Between a robot's tool plate and the foot that carries its gripper beam there is a gap of 103 mm. Design the upright that joins them, on the common centre line. Both neighbours are flat steel plates, 12 mm thick above and 15 mm below.

The gripper weighs 130 kg and lifts plates of 300 kg. With the wrist turned so that all this hangs crosswise, it bends the top of the upright with 1.7 kNm, in any direction; count on twice that in a sudden stop.

Six M16 cap screws go up through the upper plate on a 200 mm circle, and a key must reach them, so keep within 80 mm of the centre line. Two 10 mm ribs will stand against opposite sides and want a flat landing. Indoor workshop, painted with the rest of the gripper. Yearly need: 100.

The bending can come from any side, so the section should be equally stiff both ways, and the ribs want flat faces. That points to square hollow section, sawn to the 103 mm gap and welded to both plates.

I take 110 × 110 × 8 mm in S235. Bent across its corners, the worst direction, it has a section modulus of about 73,000 mm³, so 3.4 kNm gives 47 MPa, far under the 235 MPa yield. That margin is wanted at the welds, which fatigue first. The 8 mm wall also takes a full-size fillet weld without burning through.

The corners are rounded by 16 mm and lie 71 mm from the centre line, inside the 80 mm limit, so the M16 heads and their key stay clear. There are no holes or machined faces: two square saw cuts are enough for the welds.

The part in CadQuery (millimetres):

```python
"""Post."""

import cadquery as cq

POST = (110, 103, 8)


def hollow_section(plane, width, height, wall, r, length):
    outer = (
        cq.Workplane(plane)
        .rect(width, height)
        .extrude(length / 2, both=True)
        .edges("|Z")
        .fillet(r)
    )
    inner = (
        cq.Workplane(plane)
        .rect(width - 2 * wall, height - 2 * wall)
        .extrude(length / 2, both=True)
        .edges("|Z")
        .fillet(r - wall)
    )
    return outer.cut(inner)


result = hollow_section("XY", POST[0], POST[0], POST[2], 2 * POST[2], POST[1])
```
